Fix a small Wi-Fi video module to an upright wall inside a drone. The module is a flat board, 20 x 20 mm and 0.8 mm thick, and weighs 2.5 g. The wall is moulded plastic, 19 mm wide and 19.5 mm high, and leans 0.6 degrees; the module's lower edge sits 5 mm above the wall's foot, so its upper edge stands 5.5 mm above the wall's top. The board has no screw holes.

The joint must hold through a 10 g landing and should keep motor vibration off the module. The motors turn at 19,000 rpm in hover and 25,000 rpm at full throttle. Assembly is by hand, in one press, and nobody removes the module afterwards. Yearly need: 100,000.

With no screw holes in the board, adhesive is the simple answer. The load is small: 0.0025 kg x 10 x 9.81 = 0.25 N in the landing. A cross of 10 x 10 mm with arms 1.5 mm wide spreads that over 27 mm², 9 kPa, which is little for the adhesive, so it needn't cover the whole board. It also fits within the wall's 19 mm with room for a hand-placed error. The wall backs only the lower 14.5 mm of the board, so the cross starts 3 mm above the board's lower edge and ends 1.5 mm below the wall's top.

I use soft polyurethane foam with adhesive on both faces, 1 mm thick. It gives a little, which takes up unevenness between board and wall. The cross is slim and soft to keep the motors' vibration off. A full pad of 14 x 10 mm in a common foam of about 0.3 MPa doesn't: its stiffness square to the wall is 0.3 x 140 / 1 = 42 N/mm, and 2.5 g on that resonates at √(42,000 / 0.0025) / 2π = 650 Hz. The motors shake it at 317 to 417 Hz, so on such a pad the module gets 1.3 to 1.7 times the wall's vibration. The foam I choose has at most 0.1 MPa at the motors' frequencies, where foam is often twice as stiff as in a maker's slow compression test. With the cross that gives 0.1 x 27 / 1 = 2.7 N/mm and 165 Hz, and passes on 0.4 of the vibration in hover and 0.2 at full throttle. Its arms reach out 5 mm, which makes it nearly twice as stiff against tipping as a square pad of the same area. Their ends are round, so that they don't lift when the liner is peeled off. An etched die cuts the crosses from strip, down to the liner only, and the foam around them is pulled off as waste.

The model, in OpenSCAD:

```openscad
// Foam tape, cut to a cross and drawn lying flat. The origin is the middle of the face that sticks to the wall, 13 mm above the wall's foot; Y points up the wall and Z toward the module.

$fn = 96;

// size of the cross, and the width of its arms
tape = [10, 10, 1];
tape_arm = 1.5;

module slot(length, width) {
    hull()
        for (side = [-1, 1])
            translate([side * (length - width) / 2, 0])
                circle(d = width);
}

linear_extrude(height = tape[2])
    union() {
        slot(tape[0], tape_arm);
        rotate(90) slot(tape[1], tape_arm);
    }
```
